The robot's camera mast folds at two hinges, set by hand. This is the fixed half of such a hinge. One sits on the forearm, one, upside down, under the camera head: two per robot, 40 a year.

Everything is measured from the hinge axis, which lies crosswise. The mounting face is 30 mm below it and has two M5 threads, 20 mm ahead and 20 mm behind. The moving half is a knuckle 28 mm thick, centred over those threads, with a radius of 20 mm round the axis. An M8 screw comes through it and reaches 10 mm beyond its far side, to clamp the hinge. In that side the knuckle has an arc groove, 8.4 mm wide and 3.5 mm deep, at a radius of 12 mm; it is there to end the swing at 75° forward and 45° back.

The camera loads the hinge with 11 N m. Outdoors, in rain.

The knuckle fills the middle, so the bracket is an L: a foot beneath it and one upright beside it. The foot is 8 mm thick, which leaves 2 mm under the knuckle's 20 mm radius, and has two 5.5 mm holes for the M5 screws.

The upright is 14 mm thick and tapped M8 right through, so the clamping screw needs no nut and finds 10 mm of thread. Its flat inner face is the friction face that holds the camera. It is 36 mm wide, with a rounded top, and runs into the foot with 5.5 mm fillets.

A peg 8 mm in diameter and 3 mm high stands on that face, 12 mm above the axis, and runs in the knuckle's groove. Milled from the solid with the rest, it cannot fall out. I use 6061 aluminium, anodised against the weather.

The model, in build123d:

```python
"""Mast bracket."""

import functools
import math
from build123d import *

def grid(us, vs):
    return [(u, v) for u in us for v in vs]


def both(size, about=0):
    return (about - size, about + size)


CLEAR = {3: 3.4, 4: 4.5, 5: 5.5, 6: 6.6, 8: 9, 10: 11}
BRACKET_H = 30
BRACKET_SCREWS = grid(both(20), (0,))
PEG_R = 12
PEG_D = 8
PEG_H = 3
WAY = {"X": Vector(1, 0, 0), "Y": Vector(0, 1, 0), "Z": Vector(0, 0, 1)}


def across(axis, at):
    return {"X": Plane.YZ.offset(at), "Y": Plane.XZ.offset(-at), "Z": Plane.XY.offset(at)}[axis]


def rounded(sketch, corners):
    """The sketch with the corner nearest each (u, v) rounded to r."""
    face = sketch.face()
    for u, v, r in corners:
        face = face.fillet_2d(r, [min(face.vertices(), key=lambda p: math.hypot(p.X - u, p.Y - v))])
    return Sketch([face])


def outline(points):
    """A polygon; a third number rounds that corner."""
    flat = [tuple(p[:2]) for p in points]
    if sum(a[0] * b[1] - a[1] * b[0] for a, b in zip(flat, flat[1:] + flat[:1])) < 0:
        flat.reverse()
    with BuildSketch() as sketch:
        Polygon(*flat, align=None)
    return rounded(sketch.sketch, [p for p in points if len(p) > 2 and p[2]])


def rect(u0, u1, v0, v1, r=0):
    return outline([(u0, v0, r), (u1, v0, r), (u1, v1, r), (u0, v1, r)])


def discs(points, d):
    with BuildSketch() as sketch:
        with Locations(*points):
            Circle(d / 2)
    return sketch.sketch


def disc(d, at=(0, 0)):
    return discs([at], d)


def pad(axis, sketch, a, b, mode=Mode.ADD):
    extrude(across(axis, min(a, b)) * Sketch(sketch.faces()), amount=abs(b - a), dir=WAY[axis], mode=mode)


def pocket(axis, sketch, a, b):
    pad(axis, sketch, a, b, Mode.SUBTRACT)


def drill(axis, points, d, a, b):
    pocket(axis, discs(points, d), a, b)


@functools.cache
def make_mast_bracket():
    with BuildPart() as part:
        pad("Z", rect(-27, 27, -16, 28), -BRACKET_H, 8 - BRACKET_H)
        pad("Y", outline([(-27, -BRACKET_H), (27, -BRACKET_H), (27, 8 - BRACKET_H), (18, 8 - BRACKET_H, 5.5), (18, 18, 17), (-18, 18, 17), (-18, 8 - BRACKET_H, 5.5), (-27, 8 - BRACKET_H)]), 14, 28)
        pad("Y", disc(PEG_D, (0, PEG_R)), 14 - PEG_H, 14)
        drill("Y", [(0, 0)], 8, 14, 28)
        drill("Z", BRACKET_SCREWS, CLEAR[5], -BRACKET_H, 0)
    return part.part


result = make_mast_bracket()
```
